Five capacitors lie side by side on an inverter's circuit board, held only by their leads, and this part keeps them down while the board is turned over and handled, until potting sets round them. The cans weigh 15 g each, are 18 to 18.5 mm across and 40 mm long, and lie at 18.5 mm pitch; measured from the middle can's axis, the 1.6 mm board has two slots of 2.4 x 15 mm, centred at ±46.55 mm, their length along the cans. There is 20.6 mm of room above the board and 3.7 mm below it, the potted unit reaches 85 °C, flame-retardant material is required, and 600,000 are needed a year.

Turned over, five cans weigh only 0.74 N, so fast fitting matters more than strength. A strap moulded in flame-retardant polycarbonate needs no screw and no tool.

Five saddles of 9.25 mm radius take the largest can. The strap is 1.4 mm thick and 12 mm wide, and its top stands 19.9 mm above the board. Between the saddles the underside is cut away at 12 mm, which leaves webs about 2.5 mm deep, without the feather edges that would otherwise run down between the cans.

Each leg carries a 0.6 mm barb that catches about 0.5 mm under the board. The slot leaves 0.9 mm on the leg's inner side, so the leg can bend in. Over its free 11 mm the strain is 1.5 x 1.4 x 0.5 / 11.15² = 0.8%, which polycarbonate bears easily. The tips end 2.6 mm below the board, clear of the floor. The sides draft 1° from the middle.

The model, in build123d:

```python
"""Capacitor bracket. A strap over one bank, with y up from the board; its legs snap through slots."""

from build123d import *

WIDTH = 261
BARB = 0.6
BOARD_T = 1.6
CAP_D = 18
CAP_PITCH = 18.5
BANK = 5
BRACKET_W = 12
BRACKET_T = 1.4
BRACKET_LEG = BANK * CAP_PITCH / 2
BRACKET_WAIST = 12

saddle = CAP_PITCH / 2
with BuildPart() as part:
    with BuildSketch():
        with Locations((0, saddle)), GridLocations(CAP_PITCH, 0, BANK, 1):
            Circle(saddle + BRACKET_T)
        for wide, high in ((WIDTH, saddle), ((BANK - 1) * CAP_PITCH, BRACKET_WAIST)):
            with Locations((0, high)):
                Rectangle(wide, CAP_D, align=(Align.CENTER, Align.MAX), mode=Mode.SUBTRACT)
        outer = BRACKET_LEG + BRACKET_T
        with BuildSketch(mode=Mode.PRIVATE) as leg:
            Polygon((BRACKET_LEG, -4.2), (outer - 0.4, -4.2), (outer + BARB, -BOARD_T - 0.8), (outer + BARB, -BOARD_T - 0.3), (outer, -BOARD_T - 0.3),
                    (outer, saddle), (BRACKET_LEG, saddle), align=None)
            mirror(about=Plane.YZ)
        add(leg.sketch)
        with Locations((0, saddle)), GridLocations(CAP_PITCH, 0, BANK, 1):
            Circle(saddle, mode=Mode.SUBTRACT)
    extrude(amount=BRACKET_W / 2, taper=1)
    mirror(about=Plane.XY)

result = part.part
```
